- Middle link of a robotic little finger; 20 a year. Datum: the first hinge pin; x to the tip, z to the palm side.
- The second pin is at x 25. Discs of 12.5 mm diameter turn on both pins, and the neighbours swing 90° toward the palm.
- Two 1.6 mm steel wires carry the pins. They run from pin to pin at y ±6.4, z -2.3, and must become one with this part.
- A 2.5 mm post crosses from front to back at x 14. Its shoulder seats at z 6. It guides the cord and holds two springs.
- The springs, 3.6 mm across, run over the back to each neighbour and sink toward the pins as the joints bend. The cord does likewise in front.
- When straight, each neighbour's heel needs a stop on the back, 3.8 mm from its pin, 5.2 to 6 mm behind the centreline.

Steel wires have to become one with this link, so I solder them, and brass takes solder well. Drawn square tube, 12 x 12 mm with a 0.8 mm wall, already has the right outside. It is sawn off, and milling does the rest.

- The body runs from x 6.8 to 18.2, just clear of the 6.25 mm disc radius at both ends.
- On the back wall alone, tabs 8.4 mm wide reach on to 3.8 mm from each pin and stop the heels.
- Notches 4.8 mm wide part the tabs and let springs and cord sink in as the joints bend.
- Grooves 0.4 mm deep in the side walls locate the wires for soldering and leave half the wall.
- The post's hole goes through both walls at x 14. In so short a link this leaves only 0.55 mm to the tip-side notch. That is the weak spot, and the post must be pressed in with care.

CAD program (CadQuery, mm):

```python
"""Little middle link."""

import cadquery as cq

PIN_D = 3
WIRE = 1.6
EYE_Y = 6.4
EYE_R = (PIN_D + WIRE) / 2
JOINT_GAP = 6.8
STOP_X = 3.8
STOP_W = 8.4
SADDLE_W = 4.8
LINK_W, LINK_WALL, LINK_R = 12, 0.8, 0.8
LUG_SHANK = 2.5
LINKS = {"index": (28, 35), "middle": (28, 31), "ring": (28, 31), "little": (25, 31), "thumb": (31, 33)}
LINK_POST_X = {**{d: middle / 2 for d, (middle, end) in LINKS.items()}, "little": LINKS["ring"][0] / 2}  # all middle joints take the same spring
digit = "little"

length = LINKS[digit][0]
link = (
    cq.Workplane("YZ", origin=(STOP_X, 0, 0))
    .rect(LINK_W, LINK_W)
    .extrude(length - 2 * STOP_X)
    .edges("|X")
    .fillet(LINK_R)
    .faces("<X")
    .workplane()
    .rect(LINK_W - 2 * LINK_WALL, LINK_W - 2 * LINK_WALL)
    .cutThruAll()
)

# both ends are cut back, all but the stop tabs on the back wall
end = (
    cq.Workplane("YZ")
    .rect(2 * LINK_W, 2 * LINK_W)
    .moveTo(0, -LINK_W / 2)
    .rect(STOP_W, 2 * LINK_WALL)
    .extrude(JOINT_GAP)
)
link = link.cut(end).cut(end.mirror("YZ", (length / 2, 0, 0)))

# grooves that locate the wire links
grooves = (
    cq.Workplane("YZ")
    .pushPoints([(side * EYE_Y, -EYE_R) for side in (-1, 1)])
    .circle(WIRE / 2)
    .extrude(length)
)

# notches for the spring, between the tabs, and for the tendon
notches = (
    cq.Workplane("XY")
    .pushPoints([(0, 0), (length, 0)])
    .slot2D(2 * JOINT_GAP + SADDLE_W, SADDLE_W)
    .extrude(LINK_W, both=True)
)

post_hole = (
    cq.Workplane("XY")
    .center(LINK_POST_X[digit], 0)
    .circle(LUG_SHANK / 2)
    .extrude(LINK_W, both=True)
)

result = link.cut(grooves).cut(notches).cut(post_hole)
```
